- Second storey in a round housing: holds six lamp ballasts above the mains gear.
- Datum: the housing's axis. Clear radius inside the housing: 131 mm.
- Stands on four pillars with M4 threads at radius 116 mm, at 45, 165, 225 and 345°.
- The ballasts' brackets have M4 nuts at radius 64 mm, at 15° and every 60° on. Their feet reach in to 56 mm.
- Each ballast's mains plug is on its outer face, 17 mm counter-clockwise of its middle, seen from above.
- The leads to these plugs, and one earth lead at 36°, are already fixed to terminals below and have their plugs on when this part is fitted. Cores are up to 2.8 mm thick.
- Loose mains cores come down at 105°, and the lamp frame's leads at 285°.
- An earth bar with M4 feet 40 mm apart stands at radius 100 mm, 45°.
- Load: about 35 N. 200 a year.

The leads decide the shape. Their plugs are already on and would have to be threaded through round holes one by one, so the rim has seven keyholes: 14 mm holes with a 6 mm throat to the edge. The cores are laid in from the side, and a split grommet closes round them.

The rest is a flat disc, laser-cut from 2.28 mm 5052 and tumbled. It is 252 mm across, 5 mm clear of the housing all round. The 35 N hang some 52 mm inside the pillars; if a strip 60 mm wide at each pillar carries its quarter, it sees about 9 MPa, so the sheet needs no folded edge.

A 100 mm hole in the middle stops 6 mm short of the brackets' feet. The mains cores pass through a 36 mm hole and the lamp frame's leads through a 24 mm one, both with room for a grommet. All screw holes are plain 4.5 mm, because the threads are in the neighbours.

CAD program (CadQuery, mm):

```python
"""Ballast tray."""

import math
import cadquery as cq

INLET = 105
LEGS, LEG_R = (45, 165, 225, 345), 116  # the pillars under the ballast tray, each between two ballasts
SHEET_T = 2.28
TRAY_R, TRAY_BORE, MAINS_HOLE_R, MAINS_HOLE_D = 126, 100, 100, 36
LEAD_HOLE, LEAD_HOLE_D, LEAD_THROAT, BOND_HOLE = (115, 17), 14, 6, (116, 36)  # keyholes in the tray's rim, into which the leads from the terminals below are laid
LINK_HOLE, LINK_HOLE_D = (108, 285), 24  # radius and angle of the way for the lamp frame's leads
EARTH_BAR_AT = (100, 45)
EARTH_BAR_PITCH = 40
CARRIERS = (45, 165, 285)
CARRIER_R = 80
TAB_SCREW = 16
BALLASTS = [a + turn for a in CARRIERS for turn in (-30, 30)]
CLEAR = {3: 3.4, 4: 4.5, 5: 5.5, 6: 6.6}


def polar(r, angle):
    return r * math.cos(math.radians(angle)), r * math.sin(math.radians(angle))


def spoke(r, angle):
    """On a radius, with x outward."""
    turn = cq.Location(cq.Vector(0, 0, 0), cq.Vector(0, 0, 1), angle)
    return turn * cq.Location(cq.Vector(r, 0, 0))


TAB_SCREWS = [polar(CARRIER_R - TAB_SCREW, a) for a in BALLASTS]
KEYHOLES = [spoke(0, a) * cq.Location(cq.Vector(*LEAD_HOLE)) for a in BALLASTS] + [spoke(*BOND_HOLE)]
BAR_EARS = [(0, -EARTH_BAR_PITCH / 2), (0, EARTH_BAR_PITCH / 2)]
BAR_SCREWS = [(spoke(*EARTH_BAR_AT) * cq.Location(cq.Vector(*p))).toTuple()[0][:2] for p in BAR_EARS]

tray = (
    cq.Workplane("XY")
    .circle(TRAY_R)
    .circle(TRAY_BORE / 2)
    .extrude(SHEET_T)
    .faces(">Z")
    .workplane(origin=(0, 0, SHEET_T))
    .pushPoints(TAB_SCREWS + BAR_SCREWS + [polar(LEG_R, a) for a in LEGS])
    .hole(CLEAR[4])
    .pushPoints([polar(*LINK_HOLE)])
    .hole(LINK_HOLE_D)
    .pushPoints([polar(MAINS_HOLE_R, INLET)])
    .hole(MAINS_HOLE_D)
)

keyhole = (
    cq.Workplane("XY")
    .circle(LEAD_HOLE_D / 2)
    .extrude(SHEET_T)
    .union(cq.Workplane("XY").box(LEAD_HOLE_D, LEAD_THROAT, SHEET_T, centered=(False, True, False)))
)
for place in KEYHOLES:
    tray = tray.cut(cq.Workplane(obj=keyhole.val().moved(place)))

result = tray
```
